- Holds the outer ring of a 686 bearing (6 x 13 x 5) in the motor plate of a joint drive, so that the motor shaft can't shift along its axis.
- Datum: shaft axis; z = 0 is the bearing's upper face.
- The plate's boss is 22 across and ends at z = -0.15. It has three M2 threads, 4 deep, on a 16.8 circle.
- Thrust from the gear's cam: 34 N, either way.
- A rotor turns close above at up to 2,500 rpm. Its underside is at z = 2.1, its bell has an inside diameter of 23, and its nose, 8.2 across, reaches down to the bearing's inner ring.
- Nothing may stand into the rotor's space, screw heads included.
- 200 a year.

A flat ring is enough, cut from 1.5 mm aluminium sheet, then drilled and countersunk in a jig. It leaves 0.6 mm under the rotor. The outside follows the boss at 22 mm, 0.5 mm inside the bell.

The bore is 11.4 mm. The ring then overlaps the bearing's outer ring by 0.8 mm all round, and passes the turning nose with 1.6 mm to spare. Because the boss ends 0.15 mm low, the clamp bears on the bearing before it can touch the boss, so the ring is truly held.

The M2 screws are countersunk, as proud heads would meet the rotor. Their 4.48 mm countersinks just fit between bore and rim, with 0.46 and 0.36 mm left. They are 1.14 mm deep in the 1.5 mm sheet. With 34 N shared by three screws, about 11 N each, the load is slight.

The model, in CadQuery:

```python
"""Bearing clamp."""

import cadquery as cq

PLATE_BOSS_D = 22
PLATE_LIP_D = 11.4
CLAMP_T = 1.5
CLAMP_PCD = 16.8
CLAMP_SCREWS = 3
M2_CLEAR = 2.2
M2_COUNTERSINK = 4.48

clamp = (
    cq.Workplane("XY")
    .circle(PLATE_BOSS_D / 2)
    .circle(PLATE_LIP_D / 2)
    .extrude(CLAMP_T)
    .faces(">Z")
    .workplane(origin=(0, 0, CLAMP_T))
    .polarArray(CLAMP_PCD / 2, 0, 360, CLAMP_SCREWS)
    .cskHole(M2_CLEAR, M2_COUNTERSINK, 90)
)

result = clamp
```
